Two wires leave the top of a piezo actuator through a stack of metal parts, one of which is a nut that is turned to set the valve. The wires carry up to 150 V and must not be rubbed or cut.

Heights from the actuator's header, which is 7 mm across:
- a metal seat surrounds the header with a 7.2 mm recess, whose ceiling is at 1.1 mm;
- from there a 5 mm hole runs up through seat, bearing and nut, ending at 8.5 mm;
- the wires stand 1.5 mm apart, each under 1 mm thick, and bend sideways above the nut.

The guard must stay in place by itself in any attitude. Dry air, 5 to 50 °C. 1,500 a year, with no budget for a mould.

A flanged plastic sleeve lines the whole hole. Acetal insulates, slides well against a turning nut and cuts cleanly, so it is turned from rod and no mould is needed.

The flange is 7 mm across and 0.8 mm thick. It lies between header and recess ceiling with 0.3 mm of play, so it cannot escape upward and takes none of the actuator's force.

The barrel is 4.8 mm across, 0.1 mm clear of the hole all round, so the nut turns freely. Its 3.2 mm bore takes both wires, which span under 2.5 mm. At 9 mm long it stands 0.5 mm out of the nut, and the wires bend over plastic, not over the nut's edge. A 0.4 mm chamfer eases that bend.

The part in CadQuery (millimetres):

```python
"""Lead bush."""

import cadquery as cq

EDGE = 0.2
HEADER_D = 7
BUSH_D, BUSH_BORE, BUSH_L, BUSH_FLANGE = 4.8, 3.2, 9, 0.8

bush = (
    cq.Workplane("XY")
    .circle(HEADER_D / 2)
    .extrude(BUSH_FLANGE)
    .faces(">Z")
    .workplane()
    .circle(BUSH_D / 2)
    .extrude(BUSH_L - BUSH_FLANGE)
    .faces(">Z")
    .workplane()
    .hole(BUSH_BORE)
    .faces(">Z")
    .edges(cq.selectors.RadiusNthSelector(0))
    .chamfer(2 * EDGE)
)

result = bush
```
